Instruments stand on this cover, and it lifts off to reach a rover's electronics. Datum: centre line above the cross axle, x across, y rearward, mm.

It rests on a frame with M3 threads at x ±69.5, y -143, -81, -19 and 43, and at x ±35, y -193.5 and 93.5. The end panels' inner faces are at y -197.5 and 97.5; the sides' outer faces at x ±76.

On top: a 20 mm square mast, M5 thread at (-55, -160), with a brace, M4 thread at (-35, -160); a camera stand, three M3 holes on a 35 circle round (42, -162), at 60°, 180° and 300°; aerials with 6.5 holes at (±44, -55); grommets for 20 mm holes at (-23, -110) and (52, -125).

The rover tips at 30 N across the mast's head, 105 above the lid. It should look like spacecraft film. Quantity: one a year.

Tipping limits the load: 30 N at 105 mm is 3.15 N m at the mast's foot. Pushed fore and aft, the mast levers over its own edge, 10 mm from its screw, and pulls the M5 with about 315 N. Sideways, the brace helps.

A flat 2 mm sheet of 6061-T6 carries this on a frame that supports all four edges. How far it flexes under the mast is to be tested.

Laser cutting gives the outline and all the holes in one pass. The sheet is then polished and gold-anodised, which survives handling where film would tear. It measures 152 x 294.5 mm, flush with the sides and 0.25 short of each end panel. The two 20 mm holes let a lead's plug through. Twelve M3 screws hold the lid down, through 3.4 mm holes.

CAD program (CadQuery, mm):

```python
"""Lid."""

import math
import cadquery as cq

CLEAR = {1.6: 1.8, 2: 2.4, 2.5: 2.9, 3: 3.4, 4: 4.5, 5: 5.5}  # ISO 273 clearance holes
BODY_W = 152
BODY_L = 300
BODY_Y = -50
END_T = 2.5
SIDE_T = 1.5
LID_T = 2
SEAM = 0.25
BAR = 10
FRAME_T = 8
PANEL_L = BODY_L - 2 * END_T
FRAME_W = BODY_W - 2 * SIDE_T
RAIL_X = (FRAME_W - BAR) / 2
FRAME_Y = (PANEL_L - FRAME_T) / 2
RAIL_TOP_HOLES = (-93, -31, 31, 93)
FRAME_TOP_HOLE = 35
PLATE_HOLES = [(s * RAIL_X, BODY_Y + y) for y in RAIL_TOP_HOLES for s in (-1, 1)] + [(s * FRAME_TOP_HOLE, BODY_Y + t * FRAME_Y) for s in (-1, 1) for t in (-1, 1)]
PROFILE = 20
MAST_AT = (-55, -160)
GUSSET_FOOT_SCREW = 10
STAND_AT = (42, -162)
STAND_PCD = 35
AERIAL_X = 44
AERIAL_Y = -55
AERIAL_HOLE = 6.5
MAST_GROMMET, CAMERA_GROMMET = (20, 7.5, 24, LID_T), (20, 3.2, 24, LID_T)  # their holes pass a USB or an Ethernet plug
MAST_GROMMET_AT, CAMERA_GROMMET_AT = (-23, -110), (52, -125)


def polar(r, angle):
    return r * math.cos(math.radians(angle)), r * math.sin(math.radians(angle))


def ring_of(r, count, start=0):
    return [polar(r, start + 360 * k / count) for k in range(count)]


STAND_HOLES = ring_of(STAND_PCD / 2, 3, 60)
GUSSET_SCREW_AT = (MAST_AT[0] + PROFILE / 2 + GUSSET_FOOT_SCREW, MAST_AT[1])
AERIALS = [(s * AERIAL_X, AERIAL_Y) for s in (-1, 1)]


def panel_outline(length, width, holes, at=(0, 0)):
    """A flat panel with its holes, as (diameter, places)."""
    outline = cq.Workplane("XY").pushPoints([at]).rect(length, width)
    for d, places in holes:
        outline = outline.pushPoints(places).circle(d / 2)
    return outline


holes = [(CLEAR[3], PLATE_HOLES + [(STAND_AT[0] + x, STAND_AT[1] + y) for x, y in STAND_HOLES]), (CLEAR[4], [GUSSET_SCREW_AT]), (CLEAR[5], [MAST_AT]),
         (AERIAL_HOLE, AERIALS), (MAST_GROMMET[0], [MAST_GROMMET_AT]), (CAMERA_GROMMET[0], [CAMERA_GROMMET_AT])]

result = panel_outline(BODY_W, PANEL_L - 2 * SEAM, holes, (0, BODY_Y)).extrude(LID_T)
```
